- Connects a rocking lever to the needle bar of an overlock machine and carries the wire that takes up the needle threads.
- From the lever's pivot as datum: the bar's pin lies 15.95 mm along the link. The M3 screw of the take-up wire sits 11 mm to the front of the bar's pin, square to the link.
- The lever's pivot is a hardened shoulder 5.97 mm in diameter; the bar's pin measures 4.97 mm. Each leaves 2.8 mm of length for the link.
- Load: 65 N either way if the needles jam at mid-stroke. Running speed 1,444 strokes a minute.
- Oiled by hand; lint about.
- 30,000 a year.

Wear in the two eyes would show directly as lost needle timing, so they decide the material. I stamp the link from 2.5 mm DC01, case-harden it and grind both eyes, to 6 and 5 mm. That gives 0.03 mm of play on each pin. The thickness leaves 0.3 mm of side play.

The body is 11 mm wide. Beside the larger eye 5 × 2.5 = 12.5 mm² remains, so 65 N gives about 5 MPa. Strength is ample, and the width mainly gives the eyes a sound rim of 2.5 mm or more.

A 9 mm wide ear reaches forward from the bar's end to a 3.2 mm hole for the take-up screw. Making it part of the link saves a bracket on a fast-moving joint.

The part in OpenSCAD (millimetres):

```openscad
// Needle link.

$fn = 96;

PLATE_T = 2.5;
NEEDLE_Y = 36;
PLATE_Z = 108.5;
LEAN = 20;
NEEDLE_LEVER_R = 33;
TAKE_UP_EAR = 11;

function polar(p, r, angle) = p + r * [cos(angle), sin(angle)];

function bar_point(n, s) = polar(polar([NEEDLE_Y, PLATE_Z], n, -LEAN), s, 90 - LEAN);

ROCK_SHAFT = bar_point(31, 120.5);
NEEDLE_LEVER_PIN = polar(ROCK_SHAFT, NEEDLE_LEVER_R, 136);
NEEDLE_STUD = bar_point(0, 118);

LINK_L = round(norm(NEEDLE_LEVER_PIN - NEEDLE_STUD) * 100) / 100;
LINK_EYES = [[[0, 0], 6], [[LINK_L, 0], 5]];
stock = 0;
blend = 2;

ear = [LINK_L, -TAKE_UP_EAR];

module slot(a, b, d) {
    hull()
        for (p = [a, b])
            translate(p) circle(d = d);
}

module link() {
    slot([0, 0], [LINK_L, 0], 11);
}

module ear_strap() {
    slot([LINK_L, 0], ear, 9);
}

linear_extrude(PLATE_T)
    difference() {
        // The two inside corners where the ear leaves the link
        offset(r = -blend) offset(delta = blend)
            union() {
                link();
                ear_strap();
            }

        for (eye = LINK_EYES)
            translate(eye[0]) circle(d = eye[1] - 2 * stock);
        translate(ear) circle(d = 3.2);
    }
```
